Needed: 48 a year of the piece that holds a robot's arm on its shoulder shaft, removable with the covers in place. Distances run outward from the shoulder cover. The 12 mm shaft has a 15 mm collar that ends at 1.5 mm, a 4 × 4 × 16 key centred at 12 mm, a groove 3.6 mm wide and 10.6 mm in diameter centred at 8 mm, and its end at 22 mm. The arm's inner face is at 19 mm; in it is a round recess, 44.3 mm across and 4 mm deep, with four M4 threads on a 33 mm circle in its floor; the key lies midway between two of them. The drive stalls at 5.5 N m. A visitor may pull the arm's tip sideways with 63 N, 350 mm from the axis. No play may be felt.

A key alone carries 5.5 N m but leaves play, and a clamp alone could slip and lose the arm's angle. This hub has both. It is turned from free-cutting steel, with a broached keyway, and blackened.

The flange, 44 × 4, fills the arm's recess. Four countersunk M4 screws go in from the shoulder's side; the sideways pull of 22 N m puts about 300 N on each of the two most loaded. A 22 mm boss reaches back to the shaft's collar at 1.5 mm.

A 1 mm slit runs lengthwise opposite the keyway, and a cross slit at 14.5 mm frees the slit half of the boss, a jaw on each side of the lengthwise slit, from the stiff flange, so it can close on the shaft. One M3 screw closes it, at 8 mm and 7 mm off the axis. There its shank passes through the shaft's groove, so the same screw stops the arm from sliding off. Its head sits in a 6 mm well, reached through the open gap between arm and shoulder.

The part in OpenSCAD (millimetres):

```openscad
/*
Arm hub. It is keyed to the shaft, so the arm and the shaft always turn together.
The slit clamp takes up the play, and its screw lies in the shaft's groove and keeps the arm on.
*/

$fn = 96;
eps = 0.01;

CLEAR_3 = 3.4;
CLEAR_4 = 4.5;
SINK = 2.24;
BREAK = 0.5;
PLATE = 4;
ARM_OFF = 43;
CAP_W = 48;
SHAFT_D = 12;
SHAFT_KEY = 4;
SHOULDER_KEYWAY = SHAFT_D / 2 + 1.8;
COLLAR_END = 1.5;
ARM_HUB_D = 22;
SLIT = 1;
CROSS_SLIT_AT = 14.5;
PINCH_AT = 8;
PINCH_OFF = 7;
PINCH_SEAT = 5;
PINCH_WELL = 6;
ARM_FLANGE = 44;
ARM_PCD = 33;
CAP_FACE = ARM_OFF - CAP_W / 2;

module block(x, y, z) {
    translate([x[0], y[0], z[0]])
        cube([x[1] - x[0], y[1] - y[0], z[1] - z[0]]);
}

module countersunk(size, clear, deep) {
    sink = (SINK * size - clear) / 2;
    translate([0, 0, -eps]) {
        cylinder(d = clear, h = deep + 2 * eps);
        cylinder(r1 = SINK * size / 2 + eps, r2 = clear / 2, h = sink + eps);
    }
}

// A solid of (diameter, z) corners, revolved about z.
module turned(outline) {
    rotate_extrude()
        polygon([for (p = outline) [p[0] / 2, p[1]]]);
}

// A hub on the shoulder shaft, with its flange's face at z = face and its boss reaching to z = end.
module flanged_hub(boss, flange, face, end) {
    way = sign(end - face);
    turned([
        [SHAFT_D, face],
        [flange - 2 * BREAK, face],
        [flange, face + way * BREAK],
        [flange, face + way * PLATE],
        [boss, face + way * PLATE],
        [boss, end - way * BREAK],
        [boss - 2 * BREAK, end],
        [SHAFT_D + 2 * BREAK, end],
        [SHAFT_D, end - way * BREAK]
    ]);
}

module hub() {
    through = [COLLAR_END - eps, CAP_FACE + PLATE + eps];

    difference() {
        flanged_hub(ARM_HUB_D, ARM_FLANGE, CAP_FACE + PLATE, COLLAR_END);

        for (a = [45 : 90 : 315])
            rotate([0, 0, a])
                translate([ARM_PCD / 2, 0, CAP_FACE])
                    countersunk(4, CLEAR_4, PLATE);

        block([0, SHOULDER_KEYWAY], [-SHAFT_KEY / 2, SHAFT_KEY / 2], through);
        block([-ARM_FLANGE, 0], [-SLIT / 2, SLIT / 2], through);
        block([-ARM_HUB_D, 0], [-ARM_HUB_D, ARM_HUB_D], [CROSS_SLIT_AT, CROSS_SLIT_AT + SLIT]);

        translate([-PINCH_OFF, 0, PINCH_AT]) {
            translate([0, PINCH_SEAT, 0])
                rotate([-90, 0, 0])
                    cylinder(d = PINCH_WELL, h = ARM_HUB_D);
            rotate([-90, 0, 0])
                cylinder(d = CLEAR_3, h = ARM_HUB_D);
            rotate([90, 0, 0])
                cylinder(d = 3, h = ARM_HUB_D);
        }
    }
}

hub();
```
